Inside a robot's sprung lower leg, a coil spring and a travel sensor share one axis. One part must support the spring and hold the sensor. Sixteen are needed a year.

Datum: z down the leg from the knee axis.

- Leg tube: bore 21 mm, with a shoulder at z = 39 that faces down.
- Spring: 14 mm outside, 10.6 mm inside; its upper end sits at z = 108 and pushes up with 11 to 125 N.
- Sensor: a 9.5 mm cylinder, 72 mm long, from z = 39 down. It must be held firmly and stay replaceable.
- Plunger: a tube with a 16 mm bore that slides up round this part. Its rim rises from z = 69 to 49.
- Rubber bumper: 13.6 mm bore, 4 mm thick; its lower face stops the rim at z = 49.
- The plunger must not rub on this part.

The spring sits 69 mm below the shoulder that carries it, so the part is a head with a long hollow stem. It is turned from acetal, which is light and won't score the sensor's case.

The head is 20.95 mm across and 6 mm thick, and the spring itself keeps it against the tube's shoulder. An M2.5 thread through its side takes a set screw that locks the sensor in the 9.6 mm bore.

Under the head the stem is 14 mm for 4 mm of length, so the bumper is stretched over it and stays put. From there the stem is waisted to 12 mm, which leaves 2 mm to the plunger's bore. It returns to 14 mm at the tip to give the spring its full width; there the gap is 1 mm, the least on the stem.

At 125 N the waist's 41 mm² carry 3 MPa, little for acetal.

The part in CadQuery (millimetres):

```python
"""Spring seat."""

import cadquery as cq

LEAD = 0.4  # lead-in chamfer
NECK_END = 37
SEAT_Z = NECK_END + 2
SEAT_T = 6
STEM_D = 14
SLEEVE_BORE = 21
PLUNGER_FLOOR = 150
BUMPER_T = 4
SPRING_L = 42
SPRING_Z = PLUNGER_FLOOR - SPRING_L
GAUGE_SEAT = 9.6

SEAT_OUTSIDE = [(SLEEVE_BORE - 1.2, SEAT_Z), (SLEEVE_BORE - 0.05, SEAT_Z + 0.6), (SLEEVE_BORE - 0.05, SEAT_Z + SEAT_T)]
WAIST_D, WAIST_FROM, WAIST_TO, WAIST_RAMP = 12, SEAT_Z + SEAT_T + BUMPER_T, SPRING_Z - 1.5, 3
SEAT_STEM = [  # reaches down into the plunger, round the sensor
    (STEM_D, SEAT_Z + SEAT_T),
    (STEM_D, WAIST_FROM),
    (WAIST_D, WAIST_FROM + WAIST_RAMP),
    (WAIST_D, WAIST_TO - WAIST_RAMP),
    (STEM_D, WAIST_TO),
    (STEM_D, SPRING_Z),
]
SEAT_TAP_D, SEAT_TAP_DEPTH = 2.5, 9

# (diameter, z) corners of the half section
profile = [
    (GAUGE_SEAT, SEAT_Z + LEAD),
    (GAUGE_SEAT + 2 * LEAD, SEAT_Z),
    *SEAT_OUTSIDE,
    *SEAT_STEM,
    (GAUGE_SEAT, SPRING_Z),
]

seat = (
    cq.Workplane("XZ")
    .polyline([(d / 2, z) for d, z in profile])
    .close()
    .revolve(360, (0, 0, 0), (0, 1, 0))
)

# tapped hole through the +X wall, into the bore
seat_tap = (
    cq.Workplane("YZ", origin=(SLEEVE_BORE / 2, 0, SEAT_Z + SEAT_T / 2))
    .circle(SEAT_TAP_D / 2)
    .extrude(-SEAT_TAP_DEPTH)
)

result = seat.cut(seat_tap)
```
